Between a robot's shock sensor and its welding torch sits an arm that holds the torch parallel to the sensor, 68 mm beside it.

- Sensor face, on top of the arm: 38 mm across, four M5 threads and two 4 mm dowels, one round and one diamond, all on a 28 mm circle. The dowels lie square to the line toward the torch, the threads at 45° to it.
- Torch handle: insulating tube, 22 mm diameter, with a shoulder on each side of a 16.05 mm long seat.
- The upper shoulder is a 39 mm collar. It has a slot for a 4 mm pin, 15.5 mm from the torch axis toward the sensor, which fixes the torch's angle.
- A separate cap closes round the handle's other half with two M5 screws, 33 mm apart.
- Load: 45 N, acting up to 100 mm below the arm.
- The torch must come out without disturbing the sensor.
- We build 1,000 a year.

The shape is flat, with holes from three directions, so it is milled from 20 mm 6061-T6 plate. Both faces are cut, to 16 mm +0/−0.05, because rolled plate varies by some tenths. That thickness fits between the handle's shoulders with 0.05 to 0.1 mm to spare, which fixes the torch's height.

One end is a half bore of 22 mm. Its joint face stands 0.5 mm back from the torch axis, so the cap grips the handle before the faces can meet. Two M5 threads, 11 mm deep, take the cap's screws. Undoing these frees the torch from the arm.

The other end is 44 mm wide and rounded. Its four screw heads are sunk 6 mm, and two reamed 4 mm holes take the dowels. A blind reamed hole holds the key pin.

Between the ends the arm narrows to 26 mm to save weight at the tool. The load acts up to 108 mm below the middle of that section, where 45 N × √(108² + 44²) mm / 1,109 mm³ gives about 5 MPa.

The model, in CadQuery:

```python
"""Torch clamp."""

import cadquery as cq

CLAMP_REACH, CLAMP_THICK, HANDLE_D = 68, 16, 22
COARSE = {3: 0.5, 4: 0.7, 5: 0.8, 6: 1, 8: 1.25, 10: 1.5, 12: 1.75, 16: 2}
CLEARANCE = {3: 3.4, 4: 4.5, 5: 5.5, 6: 6.6, 8: 9, 10: 11}
HEAD = {3: (5.5, 2.5), 4: (7, 3), 5: (8.5, 4), 6: (10, 5), 8: (13, 6), 10: (16, 8), 12: (18, 10)}  # ISO 4762: head and key


def tapped(points, size, depth):
    """Threads at their major diameter, with the tap drill's hole beyond them."""
    pitch = COARSE[size]
    return points.cboreHole(size - pitch, size, depth, depth + 3 * pitch)


def clear(points, size, sunk):
    """Clearance holes, counterbored for the heads."""
    return points.cboreHole(CLEARANCE[size], HEAD[size][0] + 1, sunk)


def reamed(points, size, depth=None):
    """For dowels and setting pins: H7."""
    lead_in = 0.4
    return points.cskHole(size, size + 2 * lead_in, 90, depth)


CLAMP_HALF, CLAMP_GAP, CLAMP_SCREWS = 22, 0.5, 33
KEY_PIN_X = 15.5  # a pin in the clamp enters a slot in the handle's collar

# The torch clamp, seen along the torch
half = CLAMP_HALF
end = CLAMP_REACH + half
side = [(CLAMP_GAP, -half), (18, -half), (28, -13), (44, -13), (54, -half), (end, -half)]
clamp = (
    cq.Workplane("XY")
    .polyline(side + [(x, -y) for x, y in side[::-1]])
    .close()
    .extrude(CLAMP_THICK / 2, both=True)
)
for corner_x, radius in [(18, 4), (28, 8), (44, 8), (54, 10), (end, 20)]:
    clamp = clamp.edges("|Z").filter(lambda e: abs(e.Center().x - corner_x) < 0.01).fillet(radius)
clamp = clamp.cut(cq.Workplane("XY").circle(HANDLE_D / 2).extrude(CLAMP_THICK / 2, both=True))

# sensor
seat = (CLAMP_REACH, 0, -CLAMP_THICK / 2)
clamp = clear(clamp.faces("<Z").workplane(origin=seat).polarArray(14, 45, 360, 4), 5, 6)

# dowels
clamp = reamed(clamp.faces("<Z").workplane(origin=seat).pushPoints([(0, -14), (0, 14)]), 4)

# key pin
key_pin = (KEY_PIN_X, 0, CLAMP_THICK / 2)
clamp = clamp.faces(">Z").workplane(origin=key_pin).hole(4 - 0.2, 7 + 2)
clamp = reamed(clamp.faces(">Z").workplane(origin=key_pin), 4, 7)

# cap
clamp = tapped(
    clamp.faces("<X")
    .workplane(origin=(CLAMP_GAP, 0, 0))
    .pushPoints([(-CLAMP_SCREWS / 2, 0), (CLAMP_SCREWS / 2, 0)]),
    5,
    11,
)

result = clamp
```
